This is the output gear and shaft of a joint drive that carries a robot finger on its end: 2.3 N m at peak, with 385 N on the lower bearing and 465 N on the upper. Heights are from the drive's mid-plane. The lower bearing (7 x 14 x 3.5) lies from -1.5 to 2, the upper (10 x 19 x 5) from 12.3 to 17.3. A pinion of 10 teeth, module 0.5, shifted by +0.4, drives it at 13 centre distance, from 3.6 to 7.9. On the pinion's shaft a wheel 16.9 across turns from 7.9 to 9.9. Above the upper bearing sits the finger's root, with an 8.00 square socket 4 deep; an M4 screw clamps it to the inner ring with 3 kN. Below, a magnet 4 across and 2 thick must end at -3.4, over a sensor. The ratio is 4.2. Yearly need: 120.

Ratio and centre distance call for 42 teeth shifted by -0.4. At peak the tooth force is 2.3 / 0.0105 = 219 N, which bends the 3.8 mm wide teeth with about 310 MPa, so I choose 16MnCr5, hobbed and case-hardened.

Gear and shaft are one piece, turned from both ends. Above the teeth the neck is 8.7, as the neighbouring wheel's rim passes 4.56 from the axis. Over that wheel it widens to a 12 mm shoulder for the upper bearing, so the two must be fitted already meshed. Bending reaches about 60 MPa, in the neck and at the upper bearing.

The lower seat is 7.005, tight in its ring, and the upper 9.99, which slides. The square is ground to 8.03 after hardening, for a press fit without play. An M4 thread 6.8 deep takes the clamping screw. The magnet sits only 0.4 deep, because steel round it would short its field.

The model, in build123d:

```python
"""Root gear."""

from math import acos, cos, pi, radians, sin, tan
from build123d import *

M2, M25, M3, M4 = 2, 2.5, 3, 4
PITCH = {M2: 0.4, M25: 0.45, M3: 0.5, M4: 0.7}
LEAD_IN = 0.3  # chamfer at seats and spigots
PLAY = 0.1  # the square's flats begin twice this below the top of the upper bearing
SEAT_PRESS = 0.01
REBATE_Z = 14.5
STAGES = [(0.5, 10, 42, 2), (0.4, 10, 41, -28), (0.3, 12, 44, 55), (0.3, 8, 44, 199)]
SHIFT, BACKLASH, PRESSURE_ANGLE = 0.4, 0.03, 20
CEILING_Z = 10.3
OUTPUT_TEETH = (3.7, 7.5)
UPPER_BORE = 8
LOWER_BORE = 7
LOWER_W = 3.5
LOWER_BEARING_Z = -1.5
UPPER_PIN_D = UPPER_BORE - SEAT_PRESS
TIGHT_PIN_D = LOWER_BORE + SEAT_PRESS / 2
LOWER_SHOULDER_D, UPPER_SHOULDER_D, SHOULDER_R = 8.4, 8.7, 0.5
MAGNET_SEAT_D = 4.05
MAGNET_IN = 0.4
STUB_Z = -1.8
POCKET_H = 1.1
HORN_TOP = REBATE_Z + POCKET_H
HEX_AF = 7
HEX_BEVEL = 0.4
ROOT_BORE = 10
ROOT_W = 5
ROOT_Z = 12.3
ROOT_PIN_D = ROOT_BORE - SEAT_PRESS
ROOT_FOOT = ROOT_Z + ROOT_W
ROOT_SHOULDER_D, ROOT_NECK_Z = 12, 10.1  # the shoulder stands over the wheel on the pinion's shaft
ROOT_SQUARE = 8
ROOT_PRESS = 0.03
ROOT_BEVEL = 0.6
ROOT_TOP = 21
ROOT_THREAD = 6.8
UNDER = (Align.CENTER, Align.CENTER, Align.MAX)
UP, DOWN = (0, 0, 1), (0, 0, -1)


def mouths(points, out):
    """Places for holes at points, on a face that looks toward out."""
    return Locations(*[Plane(p, z_dir=out).location for p in points])


def bore(points, out, d, depth, lead_in=0):
    with mouths(points, out):
        Cylinder(d / 2, depth, align=UNDER, mode=Mode.SUBTRACT)
        if lead_in:
            Cone(d / 2, d / 2 + lead_in, lead_in, align=UNDER, mode=Mode.SUBTRACT)


def tapped(points, out, m, depth):
    """A blind thread, drilled two pitches deeper."""
    bore(points, out, m - PITCH[m], depth + 2 * PITCH[m])
    bore(points, out, m, depth)


def raise_to(sketch, z0, z1, mode=Mode.ADD):
    extrude(Pos(0, 0, z0) * sketch, amount=z1 - z0, dir=UP, mode=mode)


def turned(*profile):
    """The half section of a turned piece, from (diameter, z) points."""
    with BuildSketch(Plane.XZ) as section:
        Polygon(*[(d / 2, z) for d, z in profile], align=None)
    return section.sketch


def tip_diameter(module, count, shift):
    return module * (count + 2 + 2 * shift)


def teeth(module, count, shift, backlash=0):
    """An involute gear with a tooth on +x."""
    alpha = radians(PRESSURE_ANGLE)
    tip = tip_diameter(module, count, shift) / 2
    root, base = tip - 2.25 * module, module * count / 2 * cos(alpha)
    foot = max(root, base)

    def flank(r, side, k):
        roll = acos(min(base / r, 1))
        half = (pi / 2 + 2 * shift * tan(alpha) - backlash / module) / count + tan(alpha) - alpha - tan(roll) + roll
        return r * cos(2 * pi * k / count + side * half), r * sin(2 * pi * k / count + side * half)

    edges, radii = [], (foot, (foot + tip) / 2, tip)
    for k in range(count):
        edges += [Edge.make_three_point_arc(*[flank(r, side, k) for r in radii]) for side in (-1, 1)]
        edges += [Edge.make_line(flank(tip, -1, k), flank(tip, 1, k)), Edge.make_line(flank(root, 1, k), flank(root, -1, k + 1))]
        if root < base:
            edges += [Edge.make_line(flank(root, side, k), flank(base, side, k)) for side in (-1, 1)]
    return Face(Wire(edges))


def wheel_teeth(stage):
    return teeth(STAGES[stage][0], STAGES[stage][2], -SHIFT, BACKLASH)


SHOULDER_Z = LOWER_BEARING_Z + LOWER_W
LOWER_SHAFT = [(TIGHT_PIN_D - 2 * LEAD_IN, STUB_Z), (TIGHT_PIN_D, STUB_Z + LEAD_IN), (TIGHT_PIN_D, SHOULDER_Z), (LOWER_SHOULDER_D, SHOULDER_Z), (LOWER_SHOULDER_D, OUTPUT_TEETH[0])]
UPPER_SHAFT = [(UPPER_SHOULDER_D, OUTPUT_TEETH[1]), (UPPER_SHOULDER_D, CEILING_Z), (UPPER_PIN_D, CEILING_Z), (UPPER_PIN_D, HORN_TOP - HEX_BEVEL), (HEX_AF - HEX_BEVEL, HORN_TOP)]
ROOT_SHAFT = [UPPER_SHAFT[0], (UPPER_SHOULDER_D, ROOT_NECK_Z), (ROOT_SHOULDER_D, ROOT_NECK_Z + (ROOT_SHOULDER_D - UPPER_SHOULDER_D) / 2), (ROOT_SHOULDER_D, ROOT_Z),
              (ROOT_PIN_D, ROOT_Z), (ROOT_PIN_D, ROOT_TOP - ROOT_BEVEL), (ROOT_SQUARE - ROOT_BEVEL, ROOT_TOP)]
ROOT_FLATS = (4, ROOT_SQUARE + ROOT_PRESS, ROOT_FOOT - 2 * PLAY)


def flat_angles(count):
    return [90 + 360 * k / count for k in range(count)]


def beside_flats(count, across):
    """What is cut off a shaft's end."""
    with BuildSketch() as waste:
        Circle(across)
        RegularPolygon(across / 2, count, major_radius=False, rotation=flat_angles(count)[0] + 180 / count, mode=Mode.SUBTRACT)
    return waste.sketch


shaft = ROOT_SHAFT
flats = ROOT_FLATS
m = M4
thread_depth = ROOT_THREAD

(count, across, start), top = flats, shaft[-1][1]
with BuildPart() as gear:
    revolve(turned((0, STUB_Z), *LOWER_SHAFT, *shaft, (0, top)), Axis.Z)
    raise_to(wheel_teeth(0), *OUTPUT_TEETH)
    fillet([e for e in gear.edges().filter_by(GeomType.CIRCLE) if (round(2 * e.radius, 2), round(e.arc_center.Z, 2)) in (LOWER_SHAFT[-1], shaft[0])], SHOULDER_R)
    raise_to(beside_flats(count, across), start, top, Mode.SUBTRACT)
    tapped([(0, 0, top)], UP, m, thread_depth)
    bore([(0, 0, STUB_Z)], DOWN, MAGNET_SEAT_D, MAGNET_IN)

result = gear.part
```
